- Ties together the tops of two arm pivots on a folding quadcopter, covers both shoulders, and holds each arm at both ends of its 80° fold.
- Datum: ground under the craft's centre; nose −y, z up, mm.
- Posts at (±18.5, −19.8): 2.93 thick at z 22.6, ending at z 23.6, bored 1.1. Their distance scatters by ±0.2 against this part.
- Shoulders below: 9.2 wide, round about the posts, top edge at z 22.6, swept 36° forward.
- Arms (PA6) reach z 22.5. Two beads of radius 0.7 on each eye have their centres 2.8 and their tips 3.5 from the axis, z 18.3 to 19.5. At each end of travel one bead stops 2° short of the shoulder's centreline, on the inward side.
- 400,000 a year, two per craft.
- Loads: 10 N upward at 16.8 from a post. A finger must free the arm with under 5 N there.
- Wires cross the middle below z 22.1; propellers sweep above z 28.
- The canopy covers the middle; its openings follow the caps' sides and tops with a gap of 0.15.

Holding the arms needs a spring, and a separate one would be a tiny loose piece, so I mould it in. A leaf 1.05 mm thick and 4.2 wide hangs from each cap, with a groove for the beads. A passing bead lifts it 0.7 mm over a length of 6: 1.5 × 1.05 × 0.7 / 6² = 3% strain. Acetal bears that for a moment and slides well on PA6. Because the bead stops 2° short, the leaf keeps pressing the arm on its stop.

A landing gives 168 N·mm at a post. A channel-shaped bar, 4.2 mm wide with 0.9 mm walls, carries this across to the other cap.

The seats are slots, 3.0 by 3.16 mm, with the long way along the bar. Together they take up the scatter in the posts' distance. The caps rest on the posts' ends, so tightening the 1.4 mm screws in their wells doesn't clamp the arms.

The part in CadQuery (millimetres):

```python
"""Shoulder yoke. The two front shoulder caps and the bar between them; turned round, it serves at the rear."""

import cadquery as cq
from math import cos, radians, tan

PIVOT_X, PIVOT_Y = 18.5, 19.8
SHOULDER_SWEEP = 36
DRAFT = 1
RIB_DRAFT = 0.6
SHOULDER_R, SHOULDER_LENGTH, CHEEK_WALL = 4.6, 14, 0.9
CAP_Z0 = 22.6
CAP_Z1 = 25.85
CAP_SLOPE = 1
CAP_ROUND = 3
WELL_D, WELL_Z, WELL_EASE, CAP_BOSS_R = 3.7, 24.4, 0.2, 2.3
PIN_D = 3
PIN_Z = 23.6
SOCKET_SLOT = 0.16  # a yoke's seats and screw holes are slots along its bar; its leaves centre it until the screws are tight
LEAF_R = 2.8
LEAF_THICK = 1.05
LEAF_WIDTH = 4.2
LEAF_Z0 = 18.4
GROOVE_FLANK = 50
GROOVE_DEPTH = 0.6
LEAF_PRESS = 0.18
CLICK_LEAD = 0.4
CAP_X, BAR_Y, BAR_WIDTH, BAR_Z = 9.6, 15.1, 4.2, 25.5
BEAD_R = 0.7
BEAD_REACH = 3.5
LEAD_IN = 0.3
CLEAR_D = 1.6


def slope(angle):
    return tan(radians(angle))


def level(z):
    return cq.Workplane("XY", origin=(0, 0, z))


def at_shoulder(shape):
    """A feature of the front left shoulder, drawn about its pivot, at this shoulder."""
    return shape.rotate((0, 0, 0), (0, 0, 1), -SHOULDER_SWEEP).translate((PIVOT_X, -PIVOT_Y, 0))


def upper_cheek(inset=0):
    """A shoulder's cap: rounded, and falling toward its tip."""
    radius = SHOULDER_R - inset
    above = (
        cq.Workplane(cq.Plane(origin=(0, 0, CAP_Z1 - inset), xDir=(1, 0, -slope(CAP_SLOPE)), normal=(slope(CAP_SLOPE), 0, 1)))
        .rect(60, 60)
        .extrude(10)
    )
    return (
        level(CAP_Z0)
        .center(-SHOULDER_LENGTH / 2, 0)
        .slot2D(SHOULDER_LENGTH + 2 * radius, 2 * radius)
        .extrude(6, taper=DRAFT)
        .cut(above)
        .faces(">Z")
        .edges()
        .fillet(CAP_ROUND - inset)
    )


def cap_inside():
    """The boss that seats on the pivot pin, and the leaf that the arm's beads click into, with a lead-in at its tip."""
    roof, well = CAP_Z1 - CHEEK_WALL / 2, WELL_D / 2 + 0.65
    apex = BEAD_REACH - BEAD_R - LEAF_PRESS + BEAD_R / cos(radians(GROOVE_FLANK))
    flank = [(-x, (apex - x) / slope(GROOVE_FLANK)) for x in (LEAF_R, LEAF_R + GROOVE_DEPTH)]
    side = [(-LEAF_R - LEAF_THICK, LEAF_WIDTH / 2), (-LEAF_R, LEAF_WIDTH / 2), *flank]
    outline = [(x, -y) for x, y in side] + side[::-1]

    height = roof - LEAF_Z0
    foot = cq.Wire.makePolygon([cq.Vector(x, y, LEAF_Z0) for x, y in outline], close=True)
    head = foot.offset2D(height * slope(RIB_DRAFT), "intersection")[0].moved(cq.Location((0, 0, height)))
    lead_x = -LEAF_R - CLICK_LEAD
    lead = (
        cq.Workplane("XZ")
        .polyline([(lead_x - 1, LEAF_Z0 - 1), (lead_x + 2, LEAF_Z0 - 1), (lead_x + 2, LEAF_Z0 + 2)])
        .close()
        .extrude(LEAF_WIDTH, both=True)
    )
    leaf = cq.Workplane(obj=cq.Solid.makeLoft([foot, head])).cut(lead)

    boss = (
        cq.Workplane("XZ")
        .polyline([(0, CAP_Z0), (CAP_BOSS_R, CAP_Z0), (well, WELL_Z), (well, roof - 0.3), (0, roof - 0.3)])
        .close()
        .revolve(360, (0, 0), (0, 1))
    )
    return leaf.union(boss)


def screw_well():
    rim = WELL_D / 2 + 2 * WELL_EASE
    return (
        cq.Workplane("XZ")
        .polyline([(0, WELL_Z), (WELL_D / 2 - 0.1, WELL_Z), (WELL_D / 2, CAP_Z1 - WELL_EASE), (rim, CAP_Z1 + WELL_EASE),
                   (0, CAP_Z1 + WELL_EASE)])
        .close()
        .revolve(360, (0, 0), (0, 1))
    )


def pin_socket():
    """The seat on a pivot pin, with its lead-in and the screw's hole. The two seats of a yoke take up 0.23 either way in the
    distance of the pins, as yoke and hull shrink differently"""
    lead_in = level(CAP_Z0).slot2D(SOCKET_SLOT + PIN_D + 2 * LEAD_IN, PIN_D + 2 * LEAD_IN).extrude(LEAD_IN, taper=45)
    seat = level(CAP_Z0).slot2D(SOCKET_SLOT + PIN_D, PIN_D).extrude(PIN_Z - CAP_Z0)
    hole = level(CAP_Z0).slot2D(SOCKET_SLOT + CLEAR_D, CLEAR_D).extrude(WELL_Z - CAP_Z0)
    return lead_in.union(seat).union(hole)


def between_caps(half):
    top = half + 6 * slope(DRAFT)
    return (
        cq.Workplane("XZ")
        .polyline([(-half, CAP_Z0), (half, CAP_Z0), (top, CAP_Z0 + 6), (-top, CAP_Z0 + 6)])
        .close()
        .extrude(2 * PIVOT_Y, both=True)
    )


def cross_bar(inset=0):
    """A channel that carries the arms' bending across the body, from cap to cap."""
    return (
        level(CAP_Z0)
        .center(0, -BAR_Y)
        .rect(2 * CAP_X + CHEEK_WALL - 1.2 * inset, BAR_WIDTH - 2 * inset)
        .extrude(BAR_Z - inset - CAP_Z0, taper=DRAFT)
    )


room = at_shoulder(upper_cheek(CHEEK_WALL)).cut(between_caps(CAP_X + CHEEK_WALL))
shoulder = (
    at_shoulder(upper_cheek())
    .cut(between_caps(CAP_X))
    .cut(room)
    .union(at_shoulder(cap_inside()))
    .cut(at_shoulder(screw_well()))
    .cut(pin_socket().translate((PIVOT_X, -PIVOT_Y, 0)))
)

result = cross_bar().cut(cross_bar(CHEEK_WALL)).union(shoulder).union(shoulder.mirror("YZ"))
```
